The shaft turns air pressure of up to 6 bar into 0.22 N m and hands it to a cam, swinging 85 degrees up to 180 times a minute each way. From the middle of its chamber (20 mm across, 12 mm high), each side has a 6 x 1.5 mm O-ring in a 9 mm bore from 6.8 to 8.8, a 0.5 mm back-up ring, and a 5 x 9 x 2.5 mm bearing from 9.3 to 11.8; rubber will be moulded round the vane and hub ends, and a fixed seal reaching in to 4.3 mm radius wipes the hub with 0.15 mm of squeeze. On one end a spacer of 5.1 mm bore follows, then the cam from 15.9 to 18.4, with a three-sided bore whose sides lie 2.0 mm from the axis, one of them opposite the vane, clamped by an M2.5 x 5 screw and a 0.5 mm washer; a blocked finger loads the cam sideways with 84 N, and the yearly need is 1,500.

Vane and shaft are one piece, so no joint between them has to carry the torque or hold air. Stainless 303 cuts freely and does not rust in damp air. The blank is turned with a collar, which is milled down to the vane and hub.

The vane is 3 mm thick, 9 mm high and reaches 8.5 mm radius, which leaves 1.5 mm to the chamber all round for rubber. Air at 6 bar pushes it with 0.6 × 12 × 5.55 = 40 N, about 8 MPa in bending at the hub.

The hub is 8.9 mm and polished for the seal. The 6.35 mm lands squeeze the O-rings by 12%, and the journals are ground for a light press. Three flats, 1.98 mm from the axis, drive the cam; only 0.7 mm remains between them and the M2.5 thread. The end stops 0.3 mm below the cam's face, so the screw clamps the cam. The 84 N bends the shaft at the bearing to about 45 MPa.

The model, in CadQuery:

```python
"""Vane shaft."""

import math
import cadquery as cq

FINGERS = 3
BETWEEN = 180 / FINGERS  # from the vane to the flat beside it
CHAMBER_Z = 11.5  # middle of the vane chamber, where the model has z = 0; this and CAM_Z count from the gripper's mounting face
CAM_Z = 27.4
PITCH = {1.6: 0.35, 2: 0.4, 2.5: 0.45, 3: 0.5}
TAP_DRILL = {1.6: 1.25, 2: 1.6, 2.5: 2.05, 3: 2.5}
DRILL_POINT = 140
LEAD_IN = 0.3
EDGE = 0.2
SLIP = 0.04  # play of the shaft's cam end, on the diameter; each flat has half
SHAFT_D = 5
BEARING_W = 2.5
BEARING_PRESS = 0.005  # journals k5; the outer rings slide in H7
HUB_D, HUB_END, CUFF_END = 8.9, 5.5, 6.8  # a rubber cuff continues each end of the hub
LAND_D = 6.35
GLAND_W = 2
BACKUP_T = 0.5
SHOULDER = CUFF_END + GLAND_W + BACKUP_T
SEAT = SHOULDER + BEARING_W
VANE_R, VANE_T, VANE_H, VANE_ROOT = 8.5, 3, 9, 3.2
FLAT_R, FLAT_L = 2, 2.5  # three flats drive and centre the cam; its tracks repeat with them, so it is timed in any of its three turns
CAM_SCREW_M = 2.5
CAM_SCREW_DEPTH = 5.2
CLAMP_GAP = 0.3  # the shaft ends under the cam's face, so that the screw clamps
CAM_T = 2.5
JOURNAL_D, CAM_END_D = SHAFT_D + BEARING_PRESS, SHAFT_D - SLIP
SHAFT_TOP = CAM_Z + CAM_T - CLAMP_GAP - CHAMBER_Z


def point_h(d):
    """Height of a drill's point."""
    return d / 2 / math.tan(math.radians(DRILL_POINT / 2))


def drilled_depth(m, depth):
    """Depth of the tap drill's full diameter under a blind thread."""
    return depth + 1.8 * PITCH[m]


def mouth_d(m):
    """Diameter of the chamfer at the mouth of a thread."""
    return m + 0.6 * PITCH[m]


def tapped_hole(m, depth, z):
    """A blind thread at its major diameter, with its mouth and drill point, down from z."""
    drill, drilled, mouth = TAP_DRILL[m], drilled_depth(m, depth), mouth_d(m)
    return (
        cq.Workplane("XZ", origin=(0, 0, z))
        .polyline([
            (0, 0), (mouth / 2, 0), (m / 2, -(mouth - m) / 2), (m / 2, -depth),
            (drill / 2, -depth), (drill / 2, -drilled), (0, -drilled - point_h(drill))])
        .close()
        .revolve(360, (0, 0, 0), (0, 1, 0))
    )


shaft = (
    cq.Workplane("XZ")
    .polyline([
        (0, -SEAT), (JOURNAL_D / 2 - LEAD_IN, -SEAT), (JOURNAL_D / 2, -SEAT + LEAD_IN),
        (JOURNAL_D / 2, -SHOULDER), (LAND_D / 2 - LEAD_IN, -SHOULDER), (LAND_D / 2, -SHOULDER + LEAD_IN),
        (LAND_D / 2, -HUB_END), (HUB_D / 2, -HUB_END), (HUB_D / 2, HUB_END), (LAND_D / 2, HUB_END),
        (LAND_D / 2, SHOULDER - LEAD_IN), (LAND_D / 2 - LEAD_IN, SHOULDER), (JOURNAL_D / 2, SHOULDER),
        (JOURNAL_D / 2, SEAT - EDGE), (CAM_END_D / 2, SEAT),
        (CAM_END_D / 2, SHAFT_TOP - LEAD_IN), (CAM_END_D / 2 - LEAD_IN, SHAFT_TOP), (0, SHAFT_TOP)])
    .close()
    .revolve(360, (0, 0, 0), (0, 1, 0))
)

# The vane, blended into the hub
vane = (
    cq.Workplane("XY", origin=(0, 0, -VANE_H / 2))
    .circle(HUB_D / 2)
    .extrude(VANE_H)
    .union(cq.Workplane("XY").box(VANE_R, VANE_T, VANE_H, centered=(False, True, True)))
    .edges("|Z").edges("<X")
    .fillet(VANE_ROOT)
)

# Flats and thread for the cam
flats = (
    cq.Workplane("XY", origin=(0, 0, SHAFT_TOP))
    .polarArray(FLAT_R - SLIP / 2 + SHAFT_D / 2, BETWEEN, 360, FINGERS)
    .rect(SHAFT_D, SHAFT_D)
    .extrude(-FLAT_L)
)

result = shaft.union(vane).cut(flats).cut(tapped_hole(CAM_SCREW_M, CAM_SCREW_DEPTH, SHAFT_TOP))
```
